This is one of six parallel boards that form the top of an outdoor picnic table, and two diagonal braces also push and pull on its underside when the table is shoved lengthwise; 6,000 are needed a year. Measured from the board's middle, it lies on three cross-members 28 mm wide, centred at 0 and 523 mm each way, whose 4 mm screws stand 15 mm proud on lines 39.5 mm to one side of its centreline and 22.4 mm to the other, while each brace meets the centreline 225.7 mm from the middle with an M6 screw standing 13.4 mm proud and applies up to 215 N vertically and 215 N lengthwise. The neighbouring boards' centrelines are 127 mm away, gaps may not exceed 15 mm, the top is 1,400 mm long and carries 500 N spread over it, and no fixing may show on its upper face.

Rain and swelling call for a separate narrow board. I use planed pine, 115 x 20 mm, which leaves 12 mm gaps at the 127 mm pitch. It is crosscut to 1,400 mm and drilled from below on a router.

The six screw pilots are 2.7 mm wide and 16 mm deep, 1 mm deeper than the screws reach, and leave 4 mm of wood above.

The braces' M6 screws need a metal thread, so each gets a threaded insert. Its hole is 9 mm wide and 17 mm deep for an insert 15 mm long. Only 3 mm of wood remains above, which is the price of a 20 mm board.

In a shove one brace lifts the board and the other pulls it down. The moment at an insert is about 95 N x 283 mm = 27 N·m, which gives roughly 4 N/mm² beside the hole, low for pine.

The part in OpenSCAD (millimetres):

```openscad
// Braced slat.

$fn = 96;

LENGTH = 1400;
HEIGHT = 750;
KNEE_ROOM = 280;
BOARD_T = 28;  // seat slats and all frame timber
BOARD_W = 85;  // legs and beams
BATTEN_W = 40;  // bench arms, braces and the tips of the end cleats
TOP_SLAT_W = 115;
TOP_SLAT_T = 20;
EASE = 3;  // radius on all long edges
GAP = 12;
TOP_PITCH = TOP_SLAT_W + GAP;
TOP_Z = HEIGHT - TOP_SLAT_T;  // underside of the top
SEAT_Z = TOP_Z - KNEE_ROOM;
FRAME_Y = 565;  // where beam and legs meet
LEAN = 37;  // legs, from upright
TOE_X = 780;
LEG_GAP = 3;  // under the slats, so that a leg cannot prise them up and its end grain dries
LEG_TOP = TOP_Z - LEG_GAP;
BEAM_TOP = SEAT_Z - BOARD_T;
CLEAT_Y = FRAME_Y - 1.5 * BOARD_T;
TOP_BOLT_Z = LEG_TOP - 45;  // seven bolt diameters along the grain from the leg's end
BRACE_X = 1.5 * TOP_PITCH;
BRACE_FOOT = BATTEN_W * sqrt(2);  // length of a mitred face
BRACE_DROP = EASE;  // below the beam's top edge
BRACE_RUN = TOP_Z - BEAM_TOP + BRACE_DROP + BRACE_FOOT / 2;  // between the middles of the two faces, along and up
INSERT_L = 15;
INSERT_HOLE = 9;
INSERT_DEPTH = INSERT_L + 2;
PILOT_D = 2.7;
COVER = 5;  // wood beyond a screw's point
TOP_BITE = TOP_SLAT_T - COVER;
TOP_DEPTH = TOP_BITE + 1;
FROM_GAP = 18;
EPS = 0.01;

// Middle of a leg at height z.
function leg_x(z) = TOE_X - BOARD_W / 2 / cos(LEAN) - z * tan(LEAN);

function mirrored(places) = [for (side = [1, -1], place = places) side * place];

BRACED_LINES = [FROM_GAP - TOP_SLAT_W / 2, leg_x(TOP_BOLT_Z) - BRACE_X];  // the outer one midway between a leg's bolts
TOP_ROWS = [-CLEAT_Y, 0, CLEAT_Y];
BRACED_PILOTS = [for (row = TOP_ROWS, line = BRACED_LINES) [row, line]];
SLAT_INSERTS = [for (row = mirrored([FRAME_Y - BRACE_RUN])) [row, 0]];

// Planed stock along X, centred on the origin.
module board(length, wide, high) {
    rotate([90, 0, 90])
        linear_extrude(height = length, center = true)
            offset(r = EASE)
                offset(delta = -EASE)
                    square([wide, high], center = true);
}

// Blind holes, drilled up from the underside of a slat.
module holes(places, diameter, depth, thick) {
    for (place = places)
        translate([place[0], place[1], -thick / 2 - EPS])
            cylinder(h = depth + EPS, d = diameter);
}

// A slat with pilot holes underneath.
module slat(wide, thick, pilots, depth) {
    difference() {
        board(LENGTH, wide, thick);
        holes(pilots, PILOT_D, depth, thick);
    }
}

module piece() {
    difference() {
        slat(TOP_SLAT_W, TOP_SLAT_T, BRACED_PILOTS, TOP_DEPTH);
        holes(SLAT_INSERTS, INSERT_HOLE, INSERT_DEPTH, TOP_SLAT_T);  // for the braces' upper ends
    }
}

piece();
```
